Four of these hold a 12 mm aluminium plate level above a steel foot. The plate carries a lifting screw's thrust bearing on top and its brake below. They stand at the corners of a 76 x 108 rectangle round the screw's axis. An M6 x 45 screw passes down through plate and spacer into a thread in the 10 mm foot, and is tightened to 9 kN.

Between plate and foot lies the brake's hand lever, an 8 mm rod whose axis is 16 below the plate; it only swings upward from there. It screws into a 10 mm boss on the same axis, whose end reaches 3 mm over the foot. If the lift jams, the screw pushes the plate down with 5,100 N in all. All four must be of equal length, or the lifting screw leans. 240 a year.

The lever's underside is 16 + 4 = 20 mm below the plate, and its boss's is 16 + 5 = 21 mm. A spacer 22 long leaves 2 mm between rod and foot, and 1 mm under the boss. That is enough, as both only swing upward. The M6 x 45 screw then has 45 - 12 - 22 = 11 mm left, which fills the foot's 10 mm thread.

Each spacer carries its screw's 9 kN and a quarter of the jam load, about 1.3 kN. With 16 outside, a 6.6 bore and 0.3 mm chamfers, the end faces have 152 mm², so they see about 68 N/mm². That is modest for steel, and also for the aluminium plate on top.

Equal length matters more than strength. Turned from 17 mm bar against one stop, the four come out alike and with square ends; sawn tube would not. Free-cutting steel suits the bar lathe, and zinc plating is thin enough to leave the length alone.

The part in build123d (millimetres):

```python
"""Brake spacer."""

from build123d import *

CLEAR = {3: 3.4, 4: 4.5, 5: 5.5, 6: 6.6, 8: 9}
BRAKE_SPACER = (16, 22)


def outline(points, plane=Plane.XY, radius=0):
    with BuildSketch(plane) as sketch:
        Polygon(*points, align=None)
        if radius:
            fillet(sketch.vertices(), radius)
    return sketch.sketch


def turned(profile, mode=Mode.ADD):
    """A body of revolution about z from (diameter, z) corners."""
    revolve(outline([(d / 2, z) for d, z in profile], Plane.XZ), Axis.Z, mode=mode)


def sleeve_profile(outside, bore, length, edge=0.3):
    return [(bore, 0), (outside - 2 * edge, 0), (outside, edge), (outside, length - edge), (outside - 2 * edge, length), (bore, length)]


outside = BRAKE_SPACER[0]
bore = CLEAR[6]
length = BRAKE_SPACER[1]
edge = 0.3

with BuildPart() as sleeve:
    turned(sleeve_profile(outside, bore, length, edge))

result = sleeve.part
```
